- Carries the servo that lifts a robot's right arm sideways, and is itself swung by the shoulder's first servo.
- Datum: the carried servo's axis, at mid-depth; x inward (robot's left), y back, z up.
- Inboard: a 19 mm driving disc, face at x = 21, centred on y = z = 0. It has four M2.5 threads on a 14 mm circle and a 5.6 mm screw head in the middle.
- Carried servo: 24 mm wide, y = -16 to 16, reaching 13 mm above and 25 mm below its axis. It leans 10°, lower end outward, and slides in from outside with its shaft in place.
- M2.5 threads in both its faces: 9 mm to either side, 9 mm above and 20 mm below the axis.
- On both faces sit 9 mm hubs; behind the rear one, a 19 mm disc turns from y = 18 outward.
- Either servo can apply 1.4 N m.
- 500 a year.

The servo has to be gripped on both faces and driven from one side. That makes a U: a web on the disc and two cheeks along the servo, from one 1.5 mm sheet of 5052-H32 with two bends.

The cheeks are 32.2 mm apart inside, so the servo slides in with 0.1 mm a side. Their outer faces are at 17.6 mm, which leaves 0.4 mm to the turning disc; thicker sheet would rub. A 10 mm slot, open to the outside and tilted 10° with the servo, lets the shaft in and later clears the hubs.

In the web, a 5.8 mm hole centres the fork on the disc's screw head. Four close 2.7 mm holes take the drive: 1.4 N m / (4 × 7 mm) = 50 N a screw.

The cheeks extend 1 mm past the servo's outer side. The rear one rises to z = 18 and the front one is cut lower. The unequal cheeks make the part right-handed. The lean alone would not: with equal cheeks, the fork would fit the left arm when turned half round about z.

CAD program (CadQuery, mm):

```python
"""Right shoulder fork."""

import math
import cadquery as cq

SHEET = 1.5
CLEAR = 2.9
CLOSE = 2.7
PILOT_HOLE = 5.8  # centres the web on the 5.6 head of the driving disc's centre screw
PLAY = 0.1  # a side between servo and cheeks; the fork is bent to +0.3/0 inside: the servo slides in, and its screws draw the cheeks home
HUB_HOLE = 10  # round the hub of a horn or pivot boss
SERVO_SIDE, SERVO_FACE, SERVO_SHORT, SERVO_LONG = 12, 16, 13, 25  # from the middle of the output
FACE_ACROSS, FACE_SHORT, FACE_LONG = 9, 9, 20  # M2.5 in the faces
HORN_CIRCLE = 14
ON_FACE = SERVO_FACE + SHEET
CRADLE_OUT = ON_FACE + PLAY
HOLDER_H = 26
SHOULDER_OUT, SHOULDER_TILT, SHOULDER_FIN = 21, 10, 18  # from the pitch horn's face to the roll axis; the servo leans outward
FAR = 150
sin, cos = (lambda a: math.sin(math.radians(a))), (lambda a: math.cos(math.radians(a)))


def outline(depth, *corners):
    """A block through corners (x, z), or (x, z, radius) where they are rounded, from y = 0 along -y."""
    block = cq.Workplane("XZ").polyline([c[:2] for c in corners]).close().extrude(depth)
    for x, z, *radius in corners:
        if radius:
            block = block.edges(cq.selectors.NearestToPointSelector((x, -depth / 2, z))).fillet(radius[0])
    return block


FACE_HOLES = [(-FACE_ACROSS, FACE_SHORT), (FACE_ACROSS, -FACE_LONG), (FACE_ACROSS, FACE_SHORT), (-FACE_ACROSS, -FACE_LONG)]


def leaning(u, v, *radius):
    """A place on the roll servo, in the shoulder fork."""
    return (u * cos(SHOULDER_TILT) - v * sin(SHOULDER_TILT), u * sin(SHOULDER_TILT) + v * cos(SHOULDER_TILT), *radius)


end, foot, root, half = SERVO_SIDE + 1, 1 - SERVO_LONG, 4 - SHOULDER_OUT, HOLDER_H / 2
lower = [(-SHOULDER_OUT - 1, -half), (root, -half), leaning(-end, foot, 3), leaning(end, foot, 5)]

# The bent strip
length, height = SHOULDER_OUT + 2 * end, SHOULDER_FIN - 2 * foot
inside = (
    cq.Workplane("XY", origin=(SHEET - SHOULDER_OUT, 0, 2 * foot))
    .box(length, 2 * (CRADLE_OUT - SHEET), height, centered=(False, True, False))
    .edges("|Z and <X")
    .fillet(SHEET)
)
fork = (
    cq.Workplane("XY", origin=(-SHOULDER_OUT, 0, 2 * foot))
    .box(length, 2 * CRADLE_OUT, height, centered=(False, True, False))
    .edges("|Z and <X")
    .fillet(2 * SHEET)
    .cut(inside)
)

# The outlines of the two cheeks
front = outline(FAR, *lower, leaning(end, SERVO_SHORT, 3), (0, half), (-SHOULDER_OUT - 1, half))
back = outline(
    -FAR,
    *lower,
    (leaning(end, SHOULDER_FIN)[0], SHOULDER_FIN, 4),
    (-end, SHOULDER_FIN, 3),
    (root, half),
    (-SHOULDER_OUT - 1, half),
)
fork = fork.intersect(front.union(back))

# Hub slots and screw holes in the cheeks
fork = fork.cut(
    cq.Workplane("XZ")
    .pushPoints([leaning(end, 0)])
    .slot2D(HUB_HOLE + 2 * end, HUB_HOLE, SHOULDER_TILT)
    .extrude(FAR, both=True)
)
fork = fork.cut(
    cq.Workplane("XZ")
    .pushPoints([leaning(*p) for p in FACE_HOLES])
    .circle(CLEAR / 2)
    .extrude(FAR, both=True)
)

# Pilot and horn holes in the web
fork = fork.cut(cq.Workplane("YZ").circle(PILOT_HOLE / 2).extrude(FAR, both=True))
fork = fork.cut(
    cq.Workplane("YZ")
    .polarArray(HORN_CIRCLE / 2, 0, 360, 4)
    .circle(CLOSE / 2)
    .extrude(FAR, both=True)
)

result = fork.mirror("YZ")
```
